The front wheel of a rubber track is made of two toothed steel discs that turn freely on a fixed axle. This part joins the discs and houses the bearings.

- Discs: 6 mm thick, their middle planes 28 mm either side of the track's centre. Openings in them begin 39 mm from the axis.
- Bearings: two sealed 6204, 47 mm outside, 14 mm wide.
- A 44 mm spacer, 27 mm outside, keeps the inner rings apart on the axle.
- In reverse both runs of the track pull, 5.5 kN together.
- The discs must run true to the bearings after joining.
- Number needed: 300 a year.

Two bearings 44 mm apart make the hub 44 + 2 × 14 = 72 mm long, with a seat in each end. The load is 2.75 kN per bearing.

I turn it from S355, since both discs are welded on. The middle is 70 mm in diameter, inside the discs' openings. Each end steps down to 64 mm over 11 mm. The shoulders lie 25 mm from the centre and set the discs at their spacing without a gauge. The hub stands 5 mm out of each disc, which leaves a ledge for the weld.

Between the seats the bore is 40 mm: it clears the spacer and leaves a 3.5 mm step behind each outer ring. The wall round a bearing is 8.5 mm. The seats are bored to 46.98 mm after welding, because the heat would spoil finished ones, and they grip the turning outer rings.

The part in CadQuery (millimetres):

```python
"""Idler hub. z runs along the axle from one end face; the track's centre is at z = 36."""

import cadquery as cq

B6204 = (20, 28.6, 47, 14)
LEAD_IN = 0.5
SEAT_UNDER = 0.02
LUG_ROW = 28
DISC_T = 6
HUB_D = 70
HUB_SEAT = 64
HUB_L = 72

HUB_SHOULDER = HUB_L / 2 - LUG_ROW + DISC_T / 2

rim = (
    cq.Workplane("XY", origin=(0, 0, HUB_SHOULDER))
    .circle(HUB_D / 2)
    .extrude(HUB_L - 2 * HUB_SHOULDER)
    .edges("%CIRCLE")
    .chamfer(LEAD_IN)
)

result = (
    cq.Workplane("XY")
    .circle(HUB_SEAT / 2)
    .extrude(HUB_L)
    .union(rim)
    .faces(">Z")
    .workplane()
    .cboreHole(40, B6204[2] - SEAT_UNDER, B6204[3])
    .faces("<Z")
    .workplane()
    .hole(B6204[2] - SEAT_UNDER, B6204[3])
    .faces("<Z or >Z")
    .edges()
    .chamfer(LEAD_IN)
)
```
